The rotor booms of our drone are open carbon tubes, 30 mm outside and 28 inside. Close their free ends, 240 a year.

The cap keeps out rain and dust, since motor leads run inside the tube. The front ones meet the air at up to 100 km/h, and all of them get bumped when the arms are packed into a van. The cut edge of the carbon is sharp and must be covered. The tube is painted, and the cap should look like part of it. It never has to come off. Weight at the end of a boom makes it swing more slowly, so keep each cap around 5 g. Temperatures run from -10 to 60 °C.

A half-round nose meets the air cleanly and has no corner to catch in packing, so the outside is a dome of 15 mm radius, flush with the tube.

Behind it an 8 mm spigot, 27.8 mm across, slides into the bore with 0.1 mm all round for epoxy. A 0.6 mm chamfer starts it. The step between dome and spigot is 1.1 mm and covers the tube's 1 mm wall and its sharp edge.

The cap is hollow: 2.9 mm of wall in the dome and 1.8 mm in the spigot. That makes about 4.5 g, where a solid one would weigh 12 g. PA12 takes knocks without cracking and can be painted to match. Printing suits 240 a year with no mould, and the open back lets loose powder out.

The model, in build123d:

```python
"""Boom cap."""

from build123d import *

BOOM = (30, 28)
BOOM_SPIGOT = (27.9, 30)
CAP_DOME, CAP_SPIGOT = 15, 8

with BuildPart() as cap:
    with BuildSketch(Plane.XZ):
        with BuildLine():
            r, s = BOOM[0] / 2, BOOM_SPIGOT[0] / 2 - 0.05
            RadiusArc((0, CAP_DOME), (r, 0), r)
            Polyline((r, 0), (s, 0), (s, 0.6 - CAP_SPIGOT), (s - 0.6, -CAP_SPIGOT), (s - 1.8, -CAP_SPIGOT), (s - 1.8, 0))
            RadiusArc((0, s - 1.8), (s - 1.8, 0), s - 1.8)
            Line((0, s - 1.8), (0, CAP_DOME))
        make_face()
    revolve(axis=Axis.Z)

result = cap.part
```
